Dirt that the side brushes throw inward must end up at the suction mouth of a floor robot. This lip stands behind the mouth and gathers it. Datum: floor under the robot's centre; x left, y rearward, z up, mm. The robot drives toward −y.
- It is held between the chassis, z 12, and a clamp, z 11. The clamp's rear edge runs straight from (±39.5, 11) to (±74, −35).
- Clamp bosses, 6.8 across, pass through at (±18, 6.5) and (±56.5, −21.5).
- Mouth: x ±33, y −16.5 to 1.5.
- Bristles sweep radius 83 about (±89, −87), up to 3 above the floor, and must pass freely.
- A water tank begins at y 21, wheel wells at x ±93.
- It must yield to sills of 10 and spring back, over wet and gritty floors.

60,000 a year.

A straight lip would only push dirt along, so this one is a wide V: a short middle behind the mouth, and two wings that run forward to x ±83 and lead dirt inward.

TPE bends over a sill and returns, and it can be injection moulded with flange and lip in one piece. The flange is 1 mm thick and fills the space between clamp and chassis; four 6.9 mm holes locate it on the clamp's bosses. The flange's front corners lie at (±60, −34), which closes each outer hole with a rim of 0.9 mm, about what the middle holes have. With corners only 2 mm further out, these holes would break through the front edge and leave gaps 2.5 mm wide, through which a hard pull on a wing could work the flange off its boss. The lip hangs just behind the clamp's edge, so it is free to bend back over a sill.

The lip is about 1.55 mm thick at its root and thins downward with the draft. In the middle it ends 0.8 mm above the floor, so it doesn't drag. Along the wings its edge climbs to 8.4 mm at y −35. Where the bristles first pass under it, it is already over 4 mm up. There the brushes do the gathering.

The model, in build123d:

```python
"""Scraper."""

import math
from build123d import *

DRAFT = 0.6
RADIUS = 160
BELLY = 12
CLAMP = [(33, 0.4), (60.5, -35), (74, -35), (39.5, 11)]
CLAMP_SCREWS = [(56.5, -21.5), (18, 6.5)]
BLADE_TIP = (83, -47)


def lean(height, angle=DRAFT):
    return abs(height) * math.tan(math.radians(angle))


def pairs(*points):
    """Each point and its twin across the middle plane."""
    return [(side * x, y) for x, y in points for side in (1, -1)]


def shape(points, corner=0):
    """A closed outline. A point of four numbers is reached by an arc through its last two."""
    legs = zip(points, [*points[1:], points[0]])
    face = Face(Wire([Edge.make_three_point_arc(a[:2], b[2:], b[:2]) if len(b) == 4 else Edge.make_line(a[:2], b) for a, b in legs]))
    return face.fillet_2d(corner, face.vertices()) if corner else face


def rect(x0, x1, y0, y1, corner=0):
    return shape([(x0, y0), (x1, y0), (x1, y1), (x0, y1)], corner)


def plate(width, length, corner=0, at=(0, 0)):
    return rect(at[0] - width / 2, at[0] + width / 2, at[1] - length / 2, at[1] + length / 2, corner)


def drafted(face, z0, z1, draft=DRAFT):
    """The face raised or sunk from z0, where it is widest, to z1."""
    face, rise = face if face.normal_at().Z > 0 else -face, (0, 0, abs(z1 - z0))
    solid = Solid.extrude_taper(face, rise, draft) if draft else Solid.extrude(face, rise)
    return Pos(0, 0, z0) * (solid if (solid.center().Z > 0) == (z1 > z0) else solid.mirror(Plane.XY))


def level_edges(solid, z):
    return solid.edges().filter_by(lambda edge: all(abs((edge @ t).Z - z) < 0.005 for t in (0, 0.4, 1)))


def blended(face, z0, z1, draft=DRAFT, end=0, root=0):
    """As drafted, with its edges at z1 rounded (end), and a fillet to the face that it stands on at z0 (root)."""
    solid = drafted(face, z0, z1, draft)
    if end:
        solid = solid.fillet(end, level_edges(solid, z1))
    if root:
        ground = drafted(plate(4 * RADIUS, 4 * RADIUS), z0, 2 * z0 - z1, 0)
        standing = solid + ground
        solid = standing.fillet(root, level_edges(standing, z0).filter_by(lambda edge: edge.length < 4 * RADIUS - 1)) - ground
    return solid


def pad(faces, z0, z1, draft=DRAFT, on=Plane.XY, mode=Mode.ADD, **radii):
    add([on.location * blended(face, z0, z1, draft, **radii) for face in (faces if isinstance(faces, list) else [faces])], mode=mode)


def pocket(faces, z0, z1, draft=DRAFT, on=Plane.XY, **radii):
    pad(faces, z0, z1, draft, on, Mode.SUBTRACT, **radii)


def posts(points, d, z0, z1, draft=DRAFT, on=Plane.XY, mode=Mode.ADD):
    high = abs(z1 - z0)
    feet = [Plane((*p, z0), z_dir=(0, 0, z1 - z0)) for p in points]
    add([on.location * (Solid.make_cone(d / 2, d / 2 - lean(high, draft), high, foot) if draft else Solid.make_cylinder(d / 2, high, foot)) for foot in feet], mode=mode)


def holes(points, d, z0, z1, draft=DRAFT, on=Plane.XY):
    posts(points, d, z0, z1, draft, on, Mode.SUBTRACT)


ALONG_X = Plane.YZ  # sketch in (y, z), depth x


def chevron(half, corner=0):
    return shape([*half, *[(-x, y) for x, y in reversed(half)]], corner)


(_, _, (tip_x, tip_y), (knee_x, knee_y)), (end_x, end_y) = CLAMP, BLADE_TIP
with BuildPart() as scraper:
    pad(chevron([(knee_x + 0.1, knee_y + 0.2), (end_x + 0.25, end_y), (end_x + 2.2, end_y), (knee_x + 0.9, knee_y + 1.75)]), BELLY - 1, 0.8)
    pocket(shape([(knee_y, 0), (knee_y, 0.8), (tip_y, 8.4), (end_y - 1, 10), (end_y - 1, 0)]), -100, 100, 0, ALONG_X)  # the wings rise over the brushes
    pad(chevron([(34.5, 2), (60, tip_y + 1), (tip_x - 0.5, tip_y + 1), (end_x + 0.25, end_y), (end_x + 2.2, end_y), (knee_x + 0.9, knee_y + 1.75)]), BELLY - 1, BELLY, 0)  # its front edge leaves a rim round the outer holes
    holes(pairs(*CLAMP_SCREWS), 6.9, BELLY, BELLY - 1, 0)

result = scraper.part
```
